This front door closes our plasma cleaner's glass chamber, pumped to about 0.27 mbar, and shows the glow. Positions are right/up from the chamber's axis, in mm; depths run from the inner face.

- Glass rim: 152 to 166 across, sealed by a 154×5 O-ring, with 0.5 left between glass and metal.
- Window: 63×6, 50 clear, on a 54×3 O-ring; 2 of cushion and screen cover it, then a screwed ring, 84 across.
- Hinge: 4 mm vertical pins at -90, 5 deep; blocks 14 high, 16 with their bushes' flanges, at heights ±72. Opened 110°, the door must let the chamber out.
- Gas pipe: male 1/8 NPT at 57/0.
- Inside: 16 mm magnet strikes at 83/±62; 4 mm interlock pin at 82.5/-83.
- Outside: knob at 75/-62.
- Edges: valve fork at right, heights ±12; earth lead on top, at -60.

Air presses with 0.101×159²×π/4 = 2,000 N; users pull with 30 N, the gas line with 50. Oxygen plasma touches it. 300 a year.

Two seals, a hinge and 2.0 kN of air call for a stiff, accurate plate. The door is milled from 6061, 190 square, and anodised with fits, threads and earthing faces bare.

The window sets the thickness. Cushion and screen take 2, glass 6, the gap under it 0.4 and its O-ring groove 1.9, which leaves 8.7 of the 19 mm. A whole plate of 8.7 would see 1.25 × 0.101 × 79.5² / 8.7² = 11 MPa, and about twice that at the hole.

The rim's groove is 3.5 deep, so with 0.5 left the 5 mm cord is squeezed by 1.0, or 20%. The groove is a dovetail with a throat of 4.75, which keeps the ring in when the door opens.

The hinge edge is rounded at R5 about the pins. The open door thus stays 85 from the chamber's axis, and the rim, 83 in radius, passes. The window ring's screw holes end 8.5 short of the inner face, because through holes would leak.

CAD program (build123d, mm):

```python
"""Door."""

from math import cos, radians, sin, tan
from build123d import *

X, Y, Z = (1, 0, 0), (0, 1, 0), (0, 0, 1)
NX, NY, NZ = (-1, 0, 0), (0, -1, 0), (0, 0, -1)
STANDING = (Align.CENTER, Align.CENTER, Align.MIN)
PITCH = {3: 0.5, 4: 0.7, 5: 0.8}
NPT_D = 10.3
NPT_DRILL = 9
NPT_TAPPED = 8.5
REAM_STOCK, REAM_RUN_OUT = 0.2, 1  # by which the drill is smaller than the reamer, and goes deeper
EDGE = 0.5
PANEL_X = 101
SHEET_T = 1.5
WALL_X = PANEL_X - SHEET_T  # outer face of the front wall
WALL_IN = WALL_X - SHEET_T
DOOR, DOOR_T, DOOR_X = 190, 19, 118  # DOOR_X is its inner face
DOOR_CORNER_R = 1.5
DOOR_HEEL_R = 5
DOOR_TAPPED = 9
SEAL_ID = 154
SEAL_CORD = 5
SEAL_GROOVE_W = 8.2
SEAL_GROOVE_DEPTH = 3.5
DOVETAIL = 60
SEAL_LIP_R, SEAL_ENTRY_D = 0.4, 8.5  # the rounded lips leave a throat of 4.75, which keeps the cord
SEAL_R, SEAL_MOUTH = (SEAL_ID + SEAL_CORD) / 2, SEAL_GROOVE_W - 2 * SEAL_GROOVE_DEPTH / tan(radians(DOVETAIL))
APERTURE = 50
WINDOW_T = 6
WINDOW_RECESS_D = 66.5
WINDOW_SEAL_ID = 54
WINDOW_GROOVE_W = 4
WINDOW_GROOVE_DEPTH = 1.9
WINDOW_GAP = 0.4
SCREEN_T = 0.5
CUSHION_T = 1.5
WINDOW_TOP = DOOR_T - SCREEN_T - CUSHION_T
WINDOW_FLOOR = WINDOW_TOP - WINDOW_T - WINDOW_GAP
RING_SCREW_R = 37.5
HINGE_U = DOOR_HEEL_R - DOOR / 2
HINGE_V = (-72, 72)
HINGE_H = 14
PIN_D = 4
PIN_L = 38
LINER_FLANGE_T = 1
PIN_THREAD = 5
PIN_PITCH = 0.5
PIN_TAPPED = 9
PIN_HOLES = [((HINGE_U, s * DOOR / 2, DOOR_HEEL_R), (0, -s, 0)) for s in (-1, 1)]
NOTCH_DEPTH, NOTCH_R, NOTCH_H = 15, 4.5, HINGE_H + 2 * LINER_FLANGE_T + 0.2
DOOR_BOND = (-60, DOOR / 2, DOOR_T / 2)
CATCHES = [(83, v) for v in (62, -62)]
DOOR_KNOB = (75, -62)
DOOR_KNOB_THREAD = 5
DOOR_KNOB_TAPPED = 11.5
DOOR_INTERLOCK = (83, -83)
INTERLOCK_REACH = 20
SLEEVE_L = 24
STRIKER_D, STRIKER_L, STRIKER_PRESS = 4, 32, 0.02  # the door's pin that works the interlock switch behind the front wall
STRIKER = (DOOR_INTERLOCK[0] - 0.5, DOOR_INTERLOCK[1])
STRIKER_SEATED = STRIKER_L - (DOOR_X - WALL_IN + SLEEVE_L - INTERLOCK_REACH)
PORT_U = 57
FORK_SCREWS = [(DOOR / 2, v, DOOR_T / 2) for v in (-12, 12)]


def polar(r, angle):
    return r * cos(radians(angle)), r * sin(radians(angle))


def at_z(z, spots):
    return [(x, y, z) for x, y in spots]


def place(point, way=Z, across=None):
    """Puts a piece's origin at point, its z along way and its x along across."""
    return Location(Plane(origin=point, z_dir=way, x_dir=across or (Y if way in (X, NX) else X)))


def drill(points, way, d, depth):
    with Locations(*[place(p, way) for p in points]):
        Cylinder(d / 2, depth, align=STANDING, mode=Mode.SUBTRACT)


def tap(points, way, d, depth):
    """Blind coarse threads, drilled three pitches deeper."""
    drill(points, way, d, depth)
    drill(points, way, d - PITCH[d], depth + 3 * PITCH[d])


def ream(points, way, d, depth):
    """Blind reamed holes, with the run-out that their drill leaves."""
    drill(points, way, d, depth)
    drill(points, way, round(d - REAM_STOCK, 1), depth + REAM_RUN_OUT)


def outline(corners, plane=Plane.XY):
    """A polygon of (u, v) or, for a rounded corner, (u, v, radius)."""
    points = [c[:2] for c in corners]
    if sum(a[0] * b[1] - b[0] * a[1] for a, b in zip(points, points[1:] + points[:1])) < 0:
        points.reverse()
    with BuildSketch(plane) as sketch:
        Polygon(*points, align=None)
        for u, v, radius in (c for c in corners if len(c) == 3):
            fillet(sketch.vertices().sort_by_distance((u, v, 0))[0], radius)
    return sketch.sketch


def turned(*corners):
    """Half the section of a round piece, as (r, z)."""
    return outline(corners, Plane.XZ)


RING_SCREWS = [polar(RING_SCREW_R, 45 + 90 * k) for k in range(4)]


def plain_ring(outside, bore, height):
    with BuildPart() as ring:
        with BuildSketch():
            Circle(outside / 2)
            Circle(bore / 2, mode=Mode.SUBTRACT)
        extrude(amount=height)
    return ring.part


left = -DOOR / 2
flank = [(SEAL_GROOVE_W, -1), (SEAL_GROOVE_W, 0), (SEAL_MOUTH / 2, 0, SEAL_LIP_R), (SEAL_GROOVE_W / 2, SEAL_GROOVE_DEPTH)]
with BuildPart() as door:
    with BuildSketch():
        RectangleRounded(DOOR, DOOR, DOOR_CORNER_R)
        with Locations(*[(left, v) for v in HINGE_V]):
            RectangleRounded(2 * NOTCH_DEPTH, NOTCH_H, NOTCH_R, mode=Mode.SUBTRACT)
    extrude(amount=DOOR_T)
    chamfer(door.edges().group_by(Axis.Z)[-1], EDGE)
    # The hinge edge is rounded to swing clear of the glass
    extrude(outline([(left, 0, DOOR_HEEL_R), (DOOR, 0), (DOOR, DOOR), (left, DOOR)], Plane.XZ), DOOR, both=True, mode=Mode.INTERSECT)
    # Both rings stand proud of their grooves, so that glass never bears on metal
    revolve(turned(*[(SEAL_R + side * u, *rest) for side in (1, -1) for u, *rest in flank[::side]]), Axis.Z, mode=Mode.SUBTRACT)
    drill([(0, SEAL_R, 0)], Z, SEAL_ENTRY_D, SEAL_GROOVE_DEPTH)  # lets the dovetail cutter in, and vents the groove
    with Locations((0, SEAL_R)):
        Cone(SEAL_ENTRY_D / 2 + EDGE, SEAL_ENTRY_D / 2, EDGE, align=STANDING, mode=Mode.SUBTRACT)
    with Locations((0, 0, WINDOW_FLOOR - WINDOW_GROOVE_DEPTH)):
        add(plain_ring(WINDOW_SEAL_ID + 2 * WINDOW_GROOVE_W, WINDOW_SEAL_ID, WINDOW_GROOVE_DEPTH), mode=Mode.SUBTRACT)
    drill([(0, 0, 0)], Z, APERTURE, DOOR_T)
    drill([(0, 0, WINDOW_FLOOR)], Z, WINDOW_RECESS_D, DOOR_T)
    tap(at_z(DOOR_T, RING_SCREWS), NZ, 3, DOOR_TAPPED)
    drill([(PORT_U, 0, DOOR_T)], NZ, NPT_D, NPT_TAPPED)  # gas port: straight 1/8 NPSC, pitch diameter 9.55, takes the male NPT with PTFE tape
    drill([(PORT_U, 0, DOOR_T)], NZ, NPT_DRILL, DOOR_T)
    tap([(*DOOR_KNOB, DOOR_T)], NZ, DOOR_KNOB_THREAD, DOOR_KNOB_TAPPED)
    tap(at_z(0, CATCHES), Z, 3, DOOR_TAPPED)
    ream([(*STRIKER, 0)], Z, STRIKER_D - STRIKER_PRESS, STRIKER_SEATED)
    tap([DOOR_BOND], NY, 4, DOOR_TAPPED)
    tap(FORK_SCREWS, NX, 4, DOOR_TAPPED)
    for point, way in PIN_HOLES:
        drill([point], way, PIN_THREAD, PIN_TAPPED)
        drill([point], way, PIN_THREAD - PIN_PITCH, PIN_TAPPED + 3 * PIN_PITCH)
        drill([point], way, PIN_D, PIN_L)

result = door.part
```
